A steel roller, 80 in diameter and 35 wide, carries a loaded truck head along a cross rail thousands of times a month. Give it a track that fitters can replace.

The track lies on a bar 90 wide. From the bar's rear edge, the roller runs between 46 and 81 mm. M8 threads are ready 31 from that edge, at ±95, ±285, ±475 and ±665 from mid-length; their button heads are 14 across. The roller's axis travels ±650. End blocks stand at ±690.

The roller brings 19 kN. A second, identical track faces downward above it and guides a hold-down roller; that one rests on shims at its screws. Up to 12 mm of height is free. Indoors, dry, 600 a year.

Start with the contact: 0.418 x √(19,000 x 210,000 / (33 x 40)) is about 725 MPa. Plain S355 begins to yield beneath the surface near 620, so the roller would wear a groove. Wear plate of 450 HB stands about 2,000 and comes ready hardened. Laser cutting gives the outline and holes, with no heat treatment afterwards.

The strip is 8 thick and 70 wide, covering the bar from 20 mm to its front edge at 90. The roller's whole width therefore bears, with 9 mm to spare at the front.

All eight screws stay in one row behind the roller's path. Their heads end at 38 and the roller starts at 46, so they need no countersinks in hard plate. The holes are 9 mm, for adjustment.

At 1,378 long, the strip stops 1 mm short of each end block, so it drops in between them.

The part in build123d (millimetres):

```python
"""Runway. The bar's rear edge is at x = 255 and its mid-length at y = 0; the strip's underside is at z = 0."""

from build123d import *

CUT = Mode.SUBTRACT
CLEAR = {3: 3.4, 4: 4.5, 5: 5.5, 6: 6.6, 8: 9, 10: 11, 12: 13.5, 16: 17.5, 20: 22}  # ISO 273 medium
TRAVERSE = 1300
TRACK_X = 255
BACKING = (90, 30)
RUNWAY = (70, 8)
RUNWAY_SCREW_X = 286
RUNWAY_SCREW_YS = [190 * (k - 3.5) for k in range(8)]
END_STOP = (70, 35, 60)
BEARER_D = 80


def span(u0, u1, v0, v1, r=0, mode=Mode.ADD):
    """A rectangle between limits, with corners of radius r."""
    with Locations(((u0 + u1) / 2, (v0 + v1) / 2)):
        RectangleRounded(abs(u1 - u0), abs(v1 - v0), r, mode=mode) if r else Rectangle(abs(u1 - u0), abs(v1 - v0), mode=mode)


def holes(d, centres):
    with Locations(*centres):
        Circle(d / 2, mode=CUT)


END_STOP_Y = TRAVERSE / 2 + BEARER_D / 2 + END_STOP[1] / 2
RUNWAY_FRONT, RUNWAY_SCREWS = TRACK_X + BACKING[0], [(RUNWAY_SCREW_X, y) for y in RUNWAY_SCREW_YS]

end = END_STOP_Y - END_STOP[1] / 2 - 1
with BuildPart() as strip:
    with BuildSketch():
        span(RUNWAY_FRONT - RUNWAY[0], RUNWAY_FRONT, -end, end)
        holes(CLEAR[8], RUNWAY_SCREWS)
    extrude(amount=RUNWAY[1])

result = strip.part
```
